In the middle of a placement machine's frame, an air cylinder raises a table that props circuit boards from below. We need the cross member that carries this cylinder.

It spans the 1,046 mm between two steel side rails. These are 80 mm high, with their tops against the underside of a 25 mm steel deck. Take that underside, at mid-span, as the datum. The cylinder's foot is 132 × 48 mm, long side across the machine, and passes through a 148 × 64 mm opening in the deck. Two M6 screws hold it, 58 mm either side of the datum on the centreline. The foot must stand 1 mm below the datum, parallel to deck faces that are machined once the frame is joined.

The cylinder pushes with up to 400 N. We build 120 machines a year.

The foot needs a true face on a member that is stiff across 1,046 mm. I take S235 hollow section, 120 × 80 × 6 mm, sawn to length and welded between the rails. Its height matches theirs, so the deck rests on all of them. At mid-span 400 N bends it by FL³/48EI = 0.02 mm.

Welding pulls a tube out of true, so the seat is milled only after the frame has been stress-relieved. It is 142 × 58 mm, 5 mm clear of the foot all round, and 1 mm deep. That leaves 5 mm of wall, five full turns for each M6 thread, so no nuts are needed inside a closed tube.

Two 18 mm holes in the underside, 496 mm either side of the middle, vent the tube while it is welded and heated.

CAD program (CadQuery, mm):

```python
"""Lift rail, built about the middle of its tube: x along it, z up. The datum, the deck's underside at mid-span, lies at z = 40."""

import cadquery as cq

SIDES = (-1, 1)

HALF_W = 1290 / 2
DECK_Z = 680
SKIN = 2
INNER_W = HALF_W - SKIN
FEET = [(s * x, y) for s in SIDES for x, y in ((566, -730), (496, -120), (566, 730))]
TUBE_W = 120
TUBE_H = 80
TUBE_WALL = 6
DECK_T = 25
CROSS_HALF = INNER_W - TUBE_W
HIGH_Z = DECK_Z - DECK_T - TUBE_H
STUD_HOLE = 18
LIFT_Z = DECK_Z - DECK_T - 1
LIFT_BODY = (100, 48, 87)
LIFT_FOOT = (132, 10)
LIFT_M = 6


def tube(length, width, height, wall):
    """Hollow section to EN 10219, corners of twice the wall."""
    outer = cq.Workplane("XY").box(length, width, height).edges("|X").fillet(2 * wall)
    inner = cq.Workplane("XY").box(length, width - 2 * wall, height - 2 * wall).edges("|X").fillet(wall)
    return outer.cut(inner)


def cross_tube():
    return (
        tube(2 * CROSS_HALF, TUBE_W, TUBE_H, TUBE_WALL)
        .copyWorkplane(cq.Workplane("XY", origin=(0, 0, -TUBE_H / 2)))
        .pushPoints([(s * FEET[4][0], 0) for s in SIDES])
        .circle(STUD_HOLE / 2)
        .cutBlind(TUBE_WALL)
    )


def cylinder_feet():
    return [(s * (LIFT_BODY[0] + LIFT_FOOT[0]) / 4, 0) for s in SIDES]


top = LIFT_Z - HIGH_Z - TUBE_H / 2
seat = (
    cq.Workplane("XY", origin=(0, 0, top))
    .box(LIFT_FOOT[0] + 10, LIFT_BODY[1] + 10, TUBE_H / 2 - top, centered=(True, True, False))
    .edges("|Z")
    .fillet(10)
)
rail = (
    cross_tube()
    .cut(seat)
    .copyWorkplane(cq.Workplane("XY", origin=(0, 0, top)))
    .pushPoints(cylinder_feet())
    .circle(LIFT_M / 2)
    .cutBlind(-TUBE_WALL)
)

result = rail
```
